Design the part on a centrifuge's lid that the lock catches. Shut, it must hold 150 N upward. Coordinates: x right, y rear from the rotor axis, z from the lid's top; all for the shut lid.

- Lid: edge at radius 190, 4.5 mm holes at (±21, -170). A hollow grip above leaves x ±37, y -200.5 to -163.
- Way down: an opening in the console, x ±15, y -201.5 to -188.5; the drum's wall stands behind at radius 195.
- Latch pin: 5 mm across, along y, at z -28.5. Sprung to x = 5; released at x = -1.5.
- Ejector: to be pressed down to z -40.5 at x 8.5 to 13.5. Its wedge-shaped nose rises beside that, its slope running from (x 7.4, z -40.5) to (3.1, -34.3).
- Switch lever: to be pressed down to z -40.5 near x = -11.

Fluids: water and ethanol. 3,000 a year.

One bent piece of 1.9 mm 304 reaches from the lid's screws down to the latch. Laser cutting gives the hook its exact outline, and stainless needs no coating that the pin would rub off.

The flat part widens to 56 mm for the screws. The leg is 27 mm wide, which leaves 1.5 mm on each side in the console's opening. Its lower edge at z -40.5 presses the ejector on one side and the switch on the other.

Between them a slot opens downward. The hook's tip is at x = 2.6, so it lies under 4.9 mm of the latched pin and clears the released one by 1.6 mm. It sits 0.4 mm below the pin, so that the pin can snap over. The slope under the hook pushes aside a pin that stands in the way, and clears the ejector's nose.

The neck beside the slot is the weakest place, 5.1 mm wide. The pull acts 5.95 mm off its middle: 150 / 9.7 + 150 × 5.95 / 8.24 = 124 MPa.

The part in CadQuery (millimetres):

```python
"""Striker. Here z counts from the bench: the lid's top, the brief's zero, is at 222.5."""

import cadquery as cq

SHEET = 1.9
BEND_R = 2
RING_TOP = 216.5
LID_T = 6
LID_Z = RING_TOP
LID_TOP = LID_Z + LID_T
GRIP_BOLTS = [(-21, -170), (21, -170)]
STRIKER_W, STRIKER_Y, STRIKER_TIP, HOOK_X, HOOK_Z = 27, -196.6, 182, 2.6, 191.1


def outline(corners):
    """A face from corners (x, y) or (x, y, radius)."""
    points = [c[:2] for c in corners]
    sketch = cq.Sketch().polygon(points + points[:1])
    for x, y, radius in (c for c in corners if len(c) > 2 and c[2]):
        sketch = sketch.reset().vertices(cq.selectors.NearestToPointSelector((x, y, 0))).fillet(radius)
    return sketch.reset()


front, top, half = STRIKER_Y - SHEET, LID_TOP + SHEET, STRIKER_W / 2

side = [(half, front), (half, -188, 3), (28, -180, 4), (28, -163.5, 4)]
plate = outline(side + [(-x, *rest) for x, *rest in side[::-1]])
plate = plate.push(GRIP_BOLTS).circle(2.25, mode="s").reset()

leg = (
    cq.Workplane("XY")
    .box(STRIKER_W, SHEET, top - STRIKER_TIP, centered=(True, False, False))
    .translate((0, front, STRIKER_TIP))
    .edges("|Y and <Z")
    .fillet(2)
)

striker = (
    cq.Workplane("XY", origin=(0, 0, LID_TOP))
    .placeSketch(plate)
    .extrude(SHEET)
    .union(leg)
)
# the bend
striker = striker.edges(cq.selectors.NearestToPointSelector((0, front, top))).fillet(SHEET + BEND_R)
striker = striker.edges(cq.selectors.NearestToPointSelector((0, STRIKER_Y, LID_TOP))).fillet(BEND_R)

# lead-in, hook and slanted slot
slot = (
    cq.Workplane("XZ", origin=(0, STRIKER_Y, 0))
    .placeSketch(outline([(8.5, STRIKER_TIP), (HOOK_X, HOOK_Z - 1), (HOOK_X, HOOK_Z), (8.4, HOOK_Z, 1), (8.4, 205, 3), (3.4, 205, 3), (-6.5, 192, 2), (-6.5, STRIKER_TIP)]))
    .extrude(SHEET)
)

result = striker.cut(slot)
```
